- Lets the end joint of a robot's drive rod turn about the rod's own axis while it pushes and pulls. 18 a year.
- Datum: the swivel's collar face, x toward the rod.
- Swivel: 6 mm shaft, 12.1 mm long from its collar to its end, where an M4 screw holds it.
- It runs in two flanged bushes, 6 x 8 x 4 mm overall with 12 x 1 mm flanges, one from each side, with 0.1 mm of end play.
- A 12 mm plug fills x = 12 to 16 and covers the screw.
- The rod's tube, 12 mm outside, starts at x = 16 and is glued in.
- Load: 370 N along the rod, reversing at lower force.
- Indoor use, no lubrication.

The swivel leaves 12.1 mm between its collar and its screw. Less two 1 mm flanges and the end play, that fixes a web 10 mm long. At the usual ± 0.2 mm for a turned length, a long web would use up the end play and the screw would clamp the swivel; the flanges, sold 0.8 to 1.05 mm thick, can do the same or leave it loose. So each web is turned to its own swivel and bushes: the swivel's measured length less both flanges and 0.1 mm, to within 0.05 mm. The bushes press into it from both sides, so one flange takes the push and the other the pull.

The inner bush, with its 12 mm flange, has to enter from the tube's end. The tube bore of 12.2 mm lets a 12 mm flange through and also leaves the glue gap. Such bushes are sold with flanges of 12 ± 0.5 mm, so any inner one over 12.1 mm is turned down to 12 mm before it is pressed in. That bore is 22 mm deep and holds 17 mm of tube. 370 N over 640 mm² is about 0.6 MPa in the glue.

With a 15 mm outside the wall is 1.4 mm round the tube and 3.5 mm round the bushes.

The sleeve is turned from 5052-H32, with the bush bore drilled and reamed and the tube bore bored in one chucking, so the swivel stays in line with the rod. The tube bore's floor is bored flat, because the inner bush's flange seats on it and a drill would leave a cone.

The model, in OpenSCAD:

```openscad
// Swivel sleeve, along z toward the rod. z = 0 is its end at the joint, 1 mm from the swivel's collar face (x = 1).
//
// SWIVEL_X and SLEEVE_END count from the centre of the swivel's eye, 17 mm before that face.

$fn = 96;

PRESS = 0.02;
GLUE = 0.2;
LEAD = 0.4;  // lead-in chamfer of bores and shaft ends
BUSH_D = 8;
BUSH_FLANGE = 1;
BUSH_SEAT = BUSH_D - PRESS;
ROD_D = 12;
SWIVEL_X = 17;
SWIVEL_WEB = 10;
SLEEVE_D = 15;
SLEEVE_END = 50;

SLEEVE_L = SLEEVE_END - SWIVEL_X - BUSH_FLANGE;

eps = 0.01;

// A shaft from z = 0, with a chamfer on each end.
module shaft(d, length) {
    rotate_extrude()
        polygon([
            [0, 0],
            [d / 2 - LEAD, 0],
            [d / 2, LEAD],
            [d / 2, length - LEAD],
            [d / 2 - LEAD, length],
            [0, length]
        ]);
}

// A bore down from z = 0, with a lead-in.
module bore(d, depth) {
    rotate_extrude()
        polygon([
            [0, -depth],
            [d / 2, -depth],
            [d / 2, -LEAD],
            [d / 2 + LEAD, 0],
            [d / 2 + LEAD, eps],
            [0, eps]
        ]);
}

// A bore through along z, with a lead-in on both sides.
module seat(d, low, high) {
    rotate_extrude()
        polygon([
            [0, low - eps],
            [d / 2 + LEAD, low - eps],
            [d / 2 + LEAD, low],
            [d / 2, low + LEAD],
            [d / 2, high - LEAD],
            [d / 2 + LEAD, high],
            [d / 2 + LEAD, high + eps],
            [0, high + eps]
        ]);
}

module sleeve() {
    difference() {
        shaft(SLEEVE_D, SLEEVE_L);
        translate([0, 0, SLEEVE_L])
            bore(ROD_D + GLUE, SLEEVE_L - SWIVEL_WEB);
        seat(BUSH_SEAT, 0, SWIVEL_WEB);
    }
}

sleeve();
```
